The tool's half of a robot tool changer needs its main plate, as light as possible. Datum: centre of the coupling face; mm.

- Wrist plate: 264 square. Its cage enters, 170 across, 50 deep; balls reach 184.9 across, centred 25 deep.
- Lock ring: 241 x 24, twelve M12 screws on 212 from 22.5°, 80 kN.
- Bushings 30.04 x 25 at (103, -103), (-103, 103), sunk 0.5; 12 kN sideways. Pins pass through, 56 deep.
- Sensor targets 11.04 x 8 at (108, 108), (-108, -108), sunk 0.2.
- Tool: face 57 deep; ten M12, two 12 mm dowels (7.5°, 187.5°) on 200, 30° apart; 4,000 N·m.
- Modules, any flat: tongue 88 wide, 16 deep, edge R75 centred 79.5 inside; M6 at ±36.6, 6.8 inside; 4 mm dowels ±28, 5.6 inside, 22 deep. Top: M5 at ±61.5, 6 and 42 deep.

Dust, splashes. 300 yearly.

Weight decides for aluminium, and the hardened ring and bushings keep wear off it. At 300 a year I mill it from 6061 plate, from the face, the back and two flats, and anodise it.

The ring sits in a 241.08 mm seat, 24 mm deep, with 33 mm of metal behind it. M12 threads 24 mm deep carry 80 / 12 = 6.7 kN per screw. Behind the ring the bore steps from 185 mm for the balls to 174 mm for the cage. It ends 54 mm deep, 4 mm beyond the cage, at a thin lip with a 127 mm opening.

Only a 238 mm boss reaches the tool's face. The corners stop at 48 mm, which saves about 0.6 kg. The pins come out there and end 1 mm short of the tool.

Bushing seats are bored 25.5 mm deep onto a shoulder, so the press stops at the right depth. All four flats have the same ledge, with 0.3 mm of play round a module's tongue.

CAD program (CadQuery, mm):

```python
"""Tool body."""

import math
import cadquery as cq


def ring(diameter, angles, *z):
    """Places on a circle about the Z axis."""
    return [(diameter / 2 * math.cos(math.radians(a)), diameter / 2 * math.sin(math.radians(a)), *z) for a in angles]


def tan(degrees):
    return math.tan(math.radians(degrees))


class Holes:
    """A pattern of like holes, with their mouths at `at` in a face that looks along `face`."""

    def __init__(
        self,
        name,
        face,
        at,
        d,
        depth,  # of the full diameter
        thread=(),  # size, pitch, depth
        cbore=(),  # diameter, depth
        sink=0,  # diameter of a 90 degree countersink
        reamed=0,  # depth of the reamed part
        flat=False,  # flat floor in place of the drill's point
    ):
        self.name, self.face, self.at = name, face, at
        self.d, self.depth = d, depth
        self.thread, self.cbore, self.sink = thread, cbore, sink
        self.reamed, self.flat = reamed, flat


PITCH = {3: 0.5, 4: 0.7, 5: 0.8, 6: 1, 8: 1.25, 12: 1.75}
DRILL_POINT = 140
REAM_STOCK = 0.2
LEAD_IN = 0.5
EDGE_BREAK = 0.3  # square edges that a hand or a lead meets are broken by this much, on the mill or by tumbling
BOTH = (-1, 1)


def tapped(name, face, at, size, depth, drilled=None, **more):
    """ISO coarse threads; the drill goes three pitches deeper."""
    return Holes(name, face, at, round(size - PITCH[size], 1), drilled or depth + 3 * PITCH[size], (size, PITCH[size], depth), **more)


BODY = 264
FLAT = BODY / 2
CORNER = 25.4
EDGE = 0.8
STACK = 142  # between the two mounting faces, locked
BOLT_CIRCLE = 200  # ISO 9409-1-200
PIN_AT = 103
READY_AT = 108
LEDGE_DEPTH = 16
LEDGE_PLAY = 0.3
TONGUE_WIDTH = 88
TONGUE_APEX = 4.5
TONGUE_ARC = 75
TONGUE_TIP = 3.2
TONGUE_ROOT = 20  # how far the tongue's outline runs on into the module
LEDGE_SCREWS = [(s * 36.6, -6.8) for s in BOTH]
LEDGE_DOWELS = [(s * 28, -5.6) for s in BOTH]
DOWEL_END = 22
DOWEL_HOLE = 4.3  # a module seats on the flat, so its dowels float in the ledge and only place it along that flat
BALL_ANGLES = [22.5 + 30 * k for k in range(12)]
RACE_D = 241
RACE_T = 24
RACE_RELIEF_D = 185
RACE_PLAY = 0.08
RACE_SCREWS = ring(212, BALL_ANGLES)
MASTER_T = 85
PINS = [(s * PIN_AT, s * PIN_AT) for s in BOTH]
READY = [(s * READY_AT, -s * READY_AT) for s in BOTH]
TOOL_LEDGES = (0, 90, 180, 270)


def at_level(places, z):
    return [(x, y, z) for x, y in places]


def on_flats(places, turns):
    """Places of a ledge, seen in the plate's frame."""
    return [(cq.Location((0, 0, 0), (0, 0, 1), a) * cq.Location((x, FLAT + y, 0))).toTuple()[0][:2] for a in turns for x, y in places]


def ledge_holes(screws, dowels):
    return [tapped("module screws", "+Z", at_level(screws, -LEDGE_DEPTH), 6, 13.5, sink=6 + 2 * EDGE_BREAK),
            Holes("module dowels", "+Z", at_level(dowels, -LEDGE_DEPTH), DOWEL_HOLE, DOWEL_END - LEDGE_DEPTH + 0.8)]


CORNER_SCREWS = [(s * 61.5, z) for s in BOTH for z in (-6, -42)]
TOOL_T, TOOL_SIDE, TOOL_BOSS_D = STACK - MASTER_T, 48, 238
BALL_ROOM, NOSE_ROOM_D, LIP_T, OPENING_D = 37, 174, 3, 127
BUSHING_D = 30
BUSHING_L = 25
TARGET_D = 11
TARGET_L = 8
BUSHING_SUNK, TARGET_SUNK = 0.5, 0.2  # under the coupling face, so that neither they nor the pins' shoulders keep the faces apart
BUSHING_SEAT, TARGET_SEAT = BUSHING_L + BUSHING_SUNK, TARGET_L + TARGET_SUNK
TOOL_PINS, TARGETS = [(-x, y) for x, y in PINS], [(-x, y) for x, y in READY]
TOOLING = [a - 15 for a in BALL_ANGLES]  # midway between the race screws; two dowels locate the tooling
FLAT_HOLES = [(s * 100, z) for s in BOTH for z in (-6, -17, -28)]  # spare fixings at both ends of the +X flat
BUSHING_SEATS = Holes("bushing seats", "+Z", at_level(TOOL_PINS, 0), 26, TOOL_SIDE + 0.5, cbore=(BUSHING_D, BUSHING_SEAT), sink=BUSHING_D + 2 * LEAD_IN, flat=True)
LIP_HOLES = Holes("cover holes", "-Z", ring(133.5, range(0, 360, 45), -TOOL_T), 3.4, LIP_T + 0.5, sink=3.4 + 2 * EDGE_BREAK)
TOOL_HOLES = [
    tapped("race screws", "+Z", at_level(RACE_SCREWS, -RACE_T), 12, 24, drilled=TOOL_T - RACE_T + 0.3),
    BUSHING_SEATS,
    Holes("target seats", "+Z", at_level(TARGETS, 0), TARGET_D, TARGET_SEAT, reamed=TARGET_SEAT - 0.7, sink=TARGET_D + 2 * LEAD_IN, flat=True),
    LIP_HOLES,
    *ledge_holes(on_flats(LEDGE_SCREWS, TOOL_LEDGES), on_flats(LEDGE_DOWELS, TOOL_LEDGES)),
    tapped("tooling bolts", "-Z", ring(BOLT_CIRCLE, TOOLING[1:6] + TOOLING[7:], -TOOL_T), 12, 19),
    Holes("tooling dowels", "-Z", ring(BOLT_CIRCLE, TOOLING[::6], -TOOL_T), 12.01, 16, reamed=14, sink=13),
    tapped("module screws M5", "+Y", [(x, FLAT, z) for x, z in CORNER_SCREWS], 5, 14.5),
    tapped("spare fixings", "+X", [(FLAT, y, z) for y, z in FLAT_HOLES], 3, 7, sink=3 + 2 * EDGE_BREAK),
]
WAYS = {"+X": (1, 0, 0), "+Y": (0, 1, 0), "+Z": (0, 0, 1), "-Z": (0, 0, -1)}


def turned(points):
    """A round piece about the Z axis, from the (radius, z) corners of its half section."""
    return cq.Workplane("XZ").polyline(points).close().revolve(360, (0, 0, 0), (0, 1, 0))


def drilled(hole):
    """One hole of a pattern, with its countersink, counterbore, thread and drill point."""
    steps = [hole.cbore] if hole.cbore else []
    steps += [(hole.thread[0], hole.thread[2])] if hole.thread else []
    steps += [(hole.d, hole.reamed), (hole.d - REAM_STOCK, hole.depth)] if 0 < hole.reamed < hole.depth else [(hole.d, hole.depth)]
    top = max(hole.sink - steps[0][0], 0) / 2
    points = [(0, 0)] + ([(steps[0][0] / 2 + top, 0)] if top else [])
    for d, depth in steps:
        points += [(d / 2, -top), (d / 2, -depth)]
        top = depth
    points.append((0, -top - (0 if hole.flat else d / 2 / tan(DRILL_POINT / 2))))
    return turned(points)


def drill(body, *patterns):
    for holes in patterns:
        room = drilled(holes).val()
        places = [cq.Location(cq.Plane(origin=p, normal=WAYS[holes.face])) for p in holes.at]
        body = body.cut(cq.Workplane(obj=cq.Compound.makeCompound([room.moved(place) for place in places])))
    return body


def tongue(play=0):
    """A module's tongue; with play, the ledge that takes it."""
    arc = cq.Workplane("XY").center(0, -TONGUE_APEX - TONGUE_ARC).circle(TONGUE_ARC - play).extrude(-LEDGE_DEPTH)
    return (
        cq.Workplane("XY")
        .rect(TONGUE_WIDTH + 2 * play, 2 * TONGUE_ROOT)
        .extrude(-LEDGE_DEPTH)
        .cut(arc)
        .edges("|Z").edges("<Y")
        .fillet(TONGUE_TIP + play)
    )


seat = (RACE_D + RACE_PLAY) / 2
body = (
    cq.Workplane("XY")
    .rect(BODY, BODY)
    .extrude(-TOOL_SIDE)
    .edges("|Z").chamfer(CORNER)
    .faces(">Z").edges().chamfer(EDGE)
    .union(cq.Workplane("XY").circle(TOOL_BOSS_D / 2).extrude(-TOOL_T))
)
ledge = tongue(LEDGE_PLAY).translate((0, FLAT, 0))
for a in TOOL_LEDGES:
    body = body.cut(ledge.rotate((0, 0, 0), (0, 0, 1), a))
body = body.cut(turned([  # race seat, room for the balls and the cage, and the opening in the lip
    (0, 0), (seat + LEAD_IN, 0), (seat, -LEAD_IN), (seat, -RACE_T), (RACE_RELIEF_D / 2, -RACE_T), (RACE_RELIEF_D / 2, -BALL_ROOM),
    (NOSE_ROOM_D / 2, -BALL_ROOM), (NOSE_ROOM_D / 2, LIP_T - TOOL_T), (OPENING_D / 2, LIP_T - TOOL_T), (OPENING_D / 2, -TOOL_T), (0, -TOOL_T)]))

result = drill(body, *TOOL_HOLES)
```
